The back of our hip belt rubs on seats, walls and van doors, and needs a second layer where it stands out most. The panel goes on the outside of the belt's coated cloth, centred on the spine.

The belt is 89 mm high there. Edge tape covers 7 mm at the top and 7 mm at the bottom, and your panel must not run under it. The back is flat for about 43 mm to each side of the middle; beyond that it curves round the hips. The belt flexes about upright lines whenever it is put on or taken off.

No load passes through the panel apart from rubbing. It meets sweat from one side and dust from the other. One per belt, 300 a year.

This is a wear layer, so a single piece of 1 mm fabric is enough. It is cut flat on the laser, which seals the edge and needs no die, and then sewn to the belt.

The height follows from the tapes: 89 − 2 × 7 = 75 mm, so the panel fills the space between them. At the top it is 80 mm wide, or 40 to each side. That stays inside the flat part of the back, and the panel never has to stretch round the curve.

Toward the bottom it narrows to 44 mm, which makes both side seams slant. The belt bends about upright lines. An upright seam would put all its needle holes on one such line and invite a crease there; a slanted seam spreads them over 18 mm.

The part in CadQuery (millimetres):

```python
"""Lumbar panel, as it lies on the worn belt: x runs from the spine to the wearer's right, y forward and z up. The belt's back leans back by 10 degrees."""

import cadquery as cq

TRUNK_LEAN = 10
BELT_Z = 32  # z of the line round the belt from which its upper and lower edges are measured
BELT_BACK = 8
BELT_TOP, BELT_BOTTOM = 58, -31  # at the back
CLOTH_T = 1
BINDING_W = 7
PANEL_TOP, PANEL_BOTTOM = 40, 22  # half widths of the lumbar panel


def cut_lumbar_panel():
    """The second layer over the belt's back, with slanted seams."""
    top, bottom = BELT_TOP - BINDING_W, BELT_BOTTOM + BINDING_W
    return (
        cq.Workplane("XZ", origin=(0, BELT_BACK, BELT_Z))
        .transformed(rotate=(TRUNK_LEAN, 0, 0))
        .polyline([(-PANEL_BOTTOM, bottom), (PANEL_BOTTOM, bottom), (PANEL_TOP, top), (-PANEL_TOP, top)])
        .close()
        .extrude(CLOTH_T)
    )


result = cut_lumbar_panel()
```
